Design a propeller for a palm-sized drone. It turns counter-clockwise seen from above and lifts 0.75 N at 29,000 rpm, where the motor can give 6.3 mN m.

The datum is the motor's flat top on its axis, z up. A 1.5 mm shaft stands 2 mm out of it. Two M1.4 threads, 2.2 mm deep, lie 2.6 mm to either side of the axis. The motor is 13.2 mm across.

The propeller runs in a ring that is 59.1 mm across at its narrowest. Guard bars pass above from z 7.6. Spokes pass below, with their tops at z −5.9 near the ring and lower toward the axis. Owners change propellers with a small screwdriver, and the blades sometimes strike twigs or a wall. Two go on each aircraft: 1,000,000 a year.

Thin blades have to hold their angle at speed and survive knocks, which points to glass-filled PA6. It is injection-moulded and gated on the axis so that all three blades fill alike.

At 55.6 mm diameter the tips clear the ring by about 1.8 mm. The blades twist from 28° near the hub to 16° at the tip and are widest, about 14 mm, at radius 22. Measured along the axis they are 1.2 mm thick at the root and 1 mm at the tip, with a round nose and a 0.35 mm trailing edge; square to the blade that leaves about 1.07 mm at the root and 0.96 mm at the tip.

At 29,000 rpm each blade pulls with about 48 N. Over some 5.3 mm² where it leaves the hub, that is about 9 MPa in plain tension. Bending comes on top, since the outer blade lies lower than its root; a spin test must settle it.

The hub is 9.6 mm across and 3.6 mm high. A 1.54 mm bore, 2.4 mm deep, centres it on the shaft. Two screws hold and drive it, with their heads sunk in 2.8 mm counterbores. Lift at the available torque still has to be measured.

CAD program (CadQuery, mm):

```python
"""Counter-clockwise propeller."""

import math
import cadquery as cq

PROP_D = 55.6
PROP_HUB_D, PROP_HUB_H, PROP_SCREW_GAP, PROP_SCREW_Z, MOTOR_SHAFT_D = 9.6, 3.6, 5.2, 2.2, 1.5
BLADE = [(3.6, 2, -2, 1.7, 27, 1.2), (7, 3.2, -4.4, 1.8, 28, 1.1), (12, 3.6, -6.2, 0.9, 27, 1.05), (17, 3.8, -7, 0.2, 23, 1),
         (19.5, 5.2, -7, 0.1, 21, 1), (22, 7.1, -6.6, 0.1, 19, 1), (24, 6.5, -5.8, 0, 18, 1), (26, 3.4, -4.3, -0.3, 17, 1),
         (27.9, 0.4, -2.1, -0.6, 16, 1)]  # r, leading edge, trailing edge, height, pitch angle, thickness along z
BLADE_NOSE, BLADE_TAIL, BLADE_EDGE, CAMBER = 0.8, 1.4, 0.35, 0.04  # a round nose and a short taper to the trailing edge, on a wall that fills
CLEAR_D = 1.6


def even(rows, count):
    """Rows at even steps, on curves that pass through the given ones and never overshoot them."""
    steps = [b[0] - a[0] for a, b in zip(rows, rows[1:])]
    rates = [[(v - u) / h for u, v in zip(a, b)] for a, b, h in zip(rows, rows[1:], steps)]
    slopes = [rates[0], *([2 * p * q / (p + q) if p * q > 0 else 0 for p, q in zip(a, b)] for a, b in zip(rates, rates[1:])), rates[-1]]
    out = []
    for i in range(count):
        s, k = i * sum(steps) / (count - 1), 0
        while k < len(steps) - 1 and s > steps[k]:
            s, k = s - steps[k], k + 1
        t, h = s / steps[k], steps[k]
        out.append([(1 + 2 * t) * (1 - t) ** 2 * a + t * (1 - t) ** 2 * h * p + t * t * (3 - 2 * t) * b + t * t * (t - 1) * h * q
                    for a, b, p, q in zip(rows[k], rows[k + 1], slopes[k], slopes[k + 1])])
    return out


def mean_line(row):
    """Nose, shoulder, the camber's control point, heel and tail of a blade's section; the propeller turns counter-clockwise."""
    r, lead, trail, height, pitch, _ = row
    middle, front, back = (lead + trail) / 2, lead - BLADE_NOSE, trail + BLADE_TAIL
    return [cq.Vector(r, y, height + (y - middle) * math.tan(math.radians(pitch)) + rise)
            for y, rise in ((lead, 0), (front, 0), (0.6 * front + 0.4 * back, 2 * CAMBER * (front - back)), (back, 0), (trail, 0))]


def propeller():
    sections = []
    for row in even(BLADE, 15):
        nose, shoulder, crest, heel, tail = mean_line(row)
        half, edge = cq.Vector(0, 0, row[5] / 2), cq.Vector(0, 0, BLADE_EDGE / 2)
        ahead = nose + (nose - shoulder) * (1 / 3)
        sections.append(cq.Wire.assembleEdges([
            cq.Edge.makeBezier([shoulder - half, ahead - half, ahead + half, shoulder + half]),
            cq.Edge.makeBezier([shoulder + half, crest + half, heel + half]),
            cq.Edge.makeLine(heel + half, tail + edge),
            cq.Edge.makeLine(tail + edge, tail - edge),
            cq.Edge.makeLine(tail - edge, heel - half),
            cq.Edge.makeBezier([heel - half, crest - half, shoulder - half]),
        ]))
    # the disc's seam lies on the side away from the blade
    disc = cq.Workplane("XY", origin=(0, 0, -9)).circle(PROP_D / 2).extrude(18).rotate((0, 0, 0), (0, 0, 1), 180)
    blade = cq.Workplane(obj=cq.Solid.makeLoft(sections)).intersect(disc)

    prop = (
        cq.Workplane("XZ")
        .polyline([(0, 0), (PROP_HUB_D / 2, 0), (PROP_HUB_D / 2 - 0.05, PROP_HUB_H), (0, PROP_HUB_H)])
        .close()
        .revolve(360, (0, 0, 0), (0, 1, 0))
        .faces(">Z").edges().fillet(0.6)
    )
    for angle in (0, 120, 240):
        prop = prop.union(blade.rotate((0, 0, 0), (0, 0, 1), angle))
    prop = (
        prop.copyWorkplane(cq.Workplane("XY", origin=(0, 0, PROP_HUB_H)))
        .pushPoints([(0, PROP_SCREW_GAP / 2), (0, -PROP_SCREW_GAP / 2)])
        .cboreHole(CLEAR_D, 2.8, PROP_HUB_H - PROP_SCREW_Z)
    )
    return prop.cut(cq.Workplane("XY").circle(MOTOR_SHAFT_D / 2 + 0.02).extrude(2.4))


result = propeller()
```
